Each wooden tail rotor blade of an unmanned helicopter has a steel balance bar in its nose. Spinning at 4,980 rpm, the bar pulls outward with 2 kN. This part passes half of that, 1 kN, from the bar's top to the metal plate on the blade's upper face.

Radii are from the rotor's axis:
- The bar is 6 mm wide and starts at 87 mm.
- The plate ends at 124 mm.
- The gap between bar and plate is 2.5 mm high.
- Four 2.5 mm pins pass through at 92, 100, 108 and 116 mm. They are pressed into the plates and the bar, which are reamed together.

The load must go from metal to metal, not through the wood. There are two blades, so 80 parts a year.

Wood between bar and plate would have to carry the pull in shear, so the gap is filled with solid aluminium, bonded on both faces. The piece is sawn from 6061 flat bar and abraded before bonding, which gives the adhesive a sound surface.

It is 6 mm wide and 2.5 mm high, like the gap, and 34 mm long. That starts it flush with the bar and stops it 3 mm short of the plate's end. Its bonded face is 34 × 6 mm less four holes, or 183 mm², so 1 kN gives 5.5 MPa, a modest load for a structural epoxy.

The four holes are 2.6 mm, 0.1 mm larger than the pins. The pins are meant to grip the plates and the bar, and a third tight fit between them would only fight the alignment. The holes are drilled in a jig.

The part in OpenSCAD (millimetres):

```openscad
// Upper tail packing. The origin is its middle, 104 mm from the rotor's axis; x runs outward along the blade.

$fn = 96;
eps = 0.01;

TAIL_FORK_GAP = 10;
TAIL_PLATE_T = 1.5;
TAIL_ROOT_END = 124;
TAIL_ROOT_T = TAIL_FORK_GAP - 2 * TAIL_PLATE_T;
TAIL_BAR = [247, 6, 3];  // balances the blade at a quarter of its chord
TAIL_BAR_START = 87;
TAIL_BAR_TOP = 1;
TAIL_PIN = 2.5;
TAIL_BAR_PINS = [92, 100, 108, 116];
TAIL_PACKING = [TAIL_ROOT_END - 3 - TAIL_BAR_START, TAIL_BAR[1], TAIL_ROOT_T / 2 - TAIL_BAR_TOP];  // over the bar
TAIL_PACKING_X = TAIL_BAR_START + TAIL_PACKING[0] / 2;

// A flat bar that lies at this x in its blade, with holes for the blade's pins.
module pinned_bar(size, x, pins, d) {
    difference() {
        cube(size, center = true);
        for (r = pins)
            translate([r - x, 0, 0])
                cylinder(d = d, h = size[2] + 2 * eps, center = true);
    }
}

pinned_bar(TAIL_PACKING, TAIL_PACKING_X, TAIL_BAR_PINS, TAIL_PIN + 0.1);
```
